The lift's motor stands upright in the base of the dispenser, with its lead screw pointing up. It has threads only in its top face, so something must hold it from there.

Datum: the screw's axis and the base's top face.
- Motor: 42.3 mm square, 34 long. Its top face belongs 36 mm above the base. Pilot 22 mm across, 2 high; four M3 threads on a 31 mm square, 4.5 deep.
- Base: M3 threads at (±34.5, ±12).
- The lift comes down to 49 mm above the base, and nothing fixed may reach it.
- Air manifold, on the base: its flat side is 39 mm left of the axis and runs forward from 13 mm in front of it.

A stalled lift pulls the motor down with 80 N. The motor's connector faces forward and must stay reachable. Dry inside, 300 a year.

The motor hangs by its top face, so the support is a hat: a top, two legs and two feet. Milled from solid it would be mostly chips. One strip of 2 mm aluminium 5052, laser-cut and bent four times, does the job and leaves front and rear open for the connector.

The legs are 46 mm apart inside, which leaves 1.85 mm beside the motor. The total height of 38 mm puts the underside of the top at 36, where the motor's face belongs, well below the lift. A 22.2 mm hole centres the pilot, and 3.4 mm holes take the M3 screws.

At 80 N, each leg carries 40 N, 8.5 mm from the motor's screws: 340 N mm on the 19.8 mm left beside the pilot's hole gives 26 MPa.

The inside bend radius equals the thickness. The feet run out to 38 mm, so their holes stay clear of the bends and a screwdriver passes outside the legs. At 39 mm the front 8 mm of the left foot's end would touch the air manifold, with no gap for the tolerance of the bends. Ending at 38 mm leaves 1 mm there, and still 1.8 mm beyond the holes. The feet are bent first, while the press can still reach them.

The part in build123d (millimetres):

```python
"""Motor bridge."""

from build123d import *

SIDES = (-1, 1)
CLEAR = {1.6: 1.8, 2: 2.4, 2.5: 2.9, 3: 3.4, 4: 4.5, 5: 5.5}


def mirrored(half, back, ends, feet=None):
    """The corners of a U, or with feet of a hat."""
    right = [(half, back), (half, ends)] + [(feet, ends)] * bool(feet)
    return [(-x, y) for x, y in reversed(right)] + right


SCREW_Y = 73
NEMA17 = 31
BRIDGE_T, BRIDGE_H, BRIDGE_SPAN, BRIDGE_FOOT, BRIDGE_W = 2, 38, 50, 13, 42
BRIDGE_SCREWS = [(sx * 34.5, SCREW_Y + sy * 12) for sx in SIDES for sy in SIDES]
BRIDGE_LINE = mirrored((BRIDGE_SPAN - BRIDGE_T) / 2, BRIDGE_H - BRIDGE_T / 2, BRIDGE_T / 2, BRIDGE_SPAN / 2 + BRIDGE_FOOT)

with BuildPart() as bridge:
    with BuildSketch(Plane.XZ):
        with BuildLine():
            FilletPolyline(*BRIDGE_LINE, radius=1.5 * BRIDGE_T)
        trace(line_width=BRIDGE_T)
    extrude(amount=BRIDGE_W / 2, both=True)
    Hole(11.1)
    with Locations([(x, y - SCREW_Y) for x, y in BRIDGE_SCREWS] + list(GridLocations(NEMA17, NEMA17, 2, 2).local_locations)):
        Hole(CLEAR[3] / 2)

result = bridge.part
```
